Background: the fixed half of a push valve in an air tool. A stem slides down through it to let 6 bar air up from below. Heights in mm from its lower end.
- Body: 9 mm bore up to a shoulder at 11.5, then an 8.2 mm hole. A 4.5 mm outlet leaves sideways at 5.5. The fitter bonds the bush in without watching which way it is turned.
- Stem: 4.95 mm, with a 3 mm neck for the air. It moves down 4.8.
- Stem seal: 3 × 1 O-ring in a 3.25 mm groove 1.5 wide, centred at 13.5 when shut. It must stay in its bore throughout.
- Shut-off seal: 3 × 2 O-ring, about 7.2 mm outside, pressed up against the lower end.
- A lever comes down to 18.7 above the lower end.
- The stem must slide lightly, oiled or dry. 6,000 a year.

The stem rubs here with little oil, so I choose free-cutting brass C360. Seat, throat and guide are cut in one chucking, which keeps the seal concentric.

The seat is a shallow cone from 7.5 mm to a 5.5 mm throat. Round the stem's 3 mm neck that throat leaves 16.7 mm² for air. Above it the 5 mm guide starts at 7.5 mm. The stem's seal groove comes down to 7.95 mm at full travel, so the ring never leaves its bore. The ring is squeezed by 0.125 mm, about 12%, which keeps drag low.

Four 3 mm ports lead out into a ring groove, 5.5 mm wide and 7.1 mm across at its floor. The groove covers the outlet whichever way the bush is turned. It leaves 0.8 mm of wall.

Outside, 8.94 mm steps to 8 mm at the shoulder, so air pressure pushes the bush into its seat. The top ends at 16 mm, clear of the lever.

The model, in FreeCAD:

```python
"""Valve bush, built along X from its lower end at x = 0.

SEAT_Z, BUSH_PORT_Z, OUTLET_Z, BUSH_SHOULDER and BUSH_TOP are heights from the tool's axis, which lies 0.5 mm below that end.
"""

from math import radians, tan
import FreeCAD as App
import Part
from FreeCAD import Vector

EDGE = 0.4
VALVE_BORE, BUSH_SHOULDER = 9, 12  # air and spring push the bush against this shoulder
OUTLET_Z = 6
BUSH_TOP = 16.5
BUSH_TOP_D = 8
STEM_D = 5
SEAT_Z, SEAT_ANGLE, SEAT_D, THROAT_D, THROAT_L, BUSH_PLAY = 0.5, 30, 7.5, 5.5, 6.5, 0.06
BUSH_PORTS, BUSH_PORT, BUSH_PORT_Z, GALLERY_D, GALLERY_W = 4, 3, 5.2, 7.1, 5.5  # a ring groove feeds the outlet however the bush is turned
BUSH_STEP = BUSH_SHOULDER - SEAT_Z
BUSH_L = BUSH_TOP - SEAT_Z
SEAT_DEPTH = (SEAT_D - THROAT_D) / 2 * tan(radians(SEAT_ANGLE))
GALLERY_FROM = OUTLET_Z - GALLERY_W / 2 - SEAT_Z

X_AXIS = Vector(1, 0, 0)

outer = VALVE_BORE - BUSH_PLAY
points = [
    Vector(x, r, 0)
    for x, r in [
        (0, SEAT_D / 2),
        (0, outer / 2 - EDGE / 2),
        (EDGE / 2, outer / 2),
        (BUSH_STEP, outer / 2),
        (BUSH_STEP, BUSH_TOP_D / 2),
        (BUSH_L - EDGE / 2, BUSH_TOP_D / 2),
        (BUSH_L, BUSH_TOP_D / 2 - EDGE / 2),
        (BUSH_L, STEM_D / 2),
        (THROAT_L + 1, STEM_D / 2),
        (THROAT_L, THROAT_D / 2),
        (SEAT_DEPTH, THROAT_D / 2),
    ]
]
profile = Part.Face(Part.makePolygon(points + points[:1]))
bush = profile.revolve(Vector(0, 0, 0), X_AXIS, 360)

gallery_start = Vector(GALLERY_FROM, 0, 0)
gallery = Part.makeCylinder(VALVE_BORE / 2, GALLERY_W, gallery_start, X_AXIS).cut(
    Part.makeCylinder(GALLERY_D / 2, GALLERY_W, gallery_start, X_AXIS)
)
bush = bush.cut(gallery)

port = Part.makeCylinder(BUSH_PORT / 2, 2 * VALVE_BORE, Vector(BUSH_PORT_Z - SEAT_Z, 0, -VALVE_BORE))
for k in range(BUSH_PORTS // 2):
    bush = bush.cut(port.rotated(Vector(0, 0, 0), X_AXIS, k * 360 / BUSH_PORTS))

result = bush.removeSplitter()
Part.show(result)
```
